- Carries a drone's flight controller, whose motion sensors must be shielded from rotor vibration, 60 Hz in hover.
- Controller: 50 x 50 x 16 mm, 40 g, flat base, held by foam tape. It has plugs on all four sides. Its centre is the datum.
- Supports: four silicone damper balls at (±32.5, ±32.5). Each has an 8 mm neck that snaps into 2 mm sheet, an 11 mm lip above it, and a stiffness of 0.4 N/mm.
- Radios up to 9 mm high stand round about on the panel below, which is 15 mm under this part.
- A cover leaves room to a radius of 80 mm.
- Quantity: 60 a year.

The dampers fix the sheet at 2 mm. Laser-cut 6061-T6 is stiff enough at that thickness to move as one piece with the controller.

The middle is a 54 mm square, 2 mm larger than the controller on each side. The dampers lie outside it, so four ears, 14 mm wide, run out along the diagonals to 8 mm holes with 3 mm of metal round them. Ears at the corners leave all four plug sides free, and the damper lips clear the controller.

A 26 mm window takes out weight and leaves a band 12 mm wide under the controller for its tape. The deck weighs about 16 g. With the controller that is some 56 g on 1.6 N/mm, which gives about 27 Hz, and a little less with leads attached. That is under half of the rotors' 60 Hz, so the dampers isolate.

CAD program (build123d, mm):

```python
"""Controller deck."""

from math import cos, radians, sin
from build123d import *

SHEET = 2  # the deck's thickness, which the dampers' necks fix
WINDOW_R = 6
DAMPER_AT = 46
DAMPER_NECK = 8
DECK_W, DECK_EAR, DECK_WINDOW = 54, 14, 26


def turned(x, y, angle):
    """The point (x, y) turned about the origin."""
    a = radians(angle)
    return x * cos(a) - y * sin(a), x * sin(a) + y * cos(a)


DAMPER_POINTS = [turned(DAMPER_AT, 0, 45 + 90 * k) for k in range(4)]

with BuildPart() as deck:
    with BuildSketch():
        Rectangle(DECK_W, DECK_W)
        for angle in (45, -45):
            SlotCenterToCenter(2 * DAMPER_AT, DECK_EAR, rotation=angle)
        RectangleRounded(DECK_WINDOW, DECK_WINDOW, WINDOW_R, mode=Mode.SUBTRACT)
        with Locations(*DAMPER_POINTS):
            Circle(DAMPER_NECK / 2, mode=Mode.SUBTRACT)
    extrude(amount=SHEET)

result = deck.part
```
